- The robot toy's head is a barrel lying crosswise. This part closes each of its flat ends and looks like an ear.
- The end face is 35.4 mm across and its wall is 2 mm thick. In its centre is a round hole of 26.2 mm.
- The head is split through the middle of that hole into a front and a rear half, which are screwed together after this part is in place.
- It carries nothing, but it is the widest point of the head, so it takes the blow when the toy falls sideways. A child will pull at it, and it must not come off.
- It should stand out clearly from the head in shape and colour.
- 600,000 a year, two to a robot, the same piece on both sides.

Since the two halves of the head close round the hole, the cap can be trapped there and needs no screw or glue. It is a turned shape with a groove: a neck of 26 mm in the 26.2 mm hole, and an inner lip 29.2 mm across that overlaps the wall by 1.5 mm all round. To pull the cap off, a child would have to shear that lip or open the head. The groove is 2.4 mm wide at the neck for the 2 mm wall, so the head still closes if either piece is a little thick.

Outside, the cap covers the end face almost to its edge and stands 8.5 mm proud, with a raised ring round a face set back 0.3 mm. It is hollow from behind, with walls of roughly 1.5 to 2 mm at face and neck, so that the face does not sink.

Black ABS takes the knocks. It is injection moulded, and two slides form the groove.

CAD program (CadQuery, mm):

```python
"""Ear cap. Along its axis, z measured from the head's end."""

import cadquery as cq

WALL = 2.0
PLAY = 0.1
HEAD_END_R = 17.7
HEAD_END = 54
EAR_NECK_R, EAR_OUT, EAR_GROOVE = 13, 62.5, (-WALL - 0.3, 0.2)


def rim(z):
    """Selects the round edge at height z, by its centre on the axis."""
    return cq.selectors.NearestToPointSelector((0, 0, z))


out, (inner, outer) = EAR_OUT - HEAD_END, EAR_GROOVE
profile = [
    (0, out - 0.3), (10, out - 0.3), (10.6, out), (13, out), (14.6, 3), (HEAD_END_R - 0.2, 1.2), (HEAD_END_R - 0.1, outer),
    (EAR_NECK_R, PLAY), (EAR_NECK_R, inner), (EAR_NECK_R + 1.6, inner - 0.05), (EAR_NECK_R + 1.6, inner - 1.4),
    (EAR_NECK_R - 1.5, inner - 1.4), (EAR_NECK_R - 1.8, out - 2.1), (0, out - 2.1),
]

result = (
    cq.Workplane("XZ")
    .polyline(profile)
    .close()
    .revolve(360, (0, 0), (0, 1))
    .edges(">Z").edges(cq.selectors.RadiusNthSelector(-1)).fillet(1.4)
    .edges(rim(3)).fillet(0.8)
    .edges(rim(1.2)).fillet(0.5)
    .edges(rim(out - 2.1)).fillet(1)
)
```
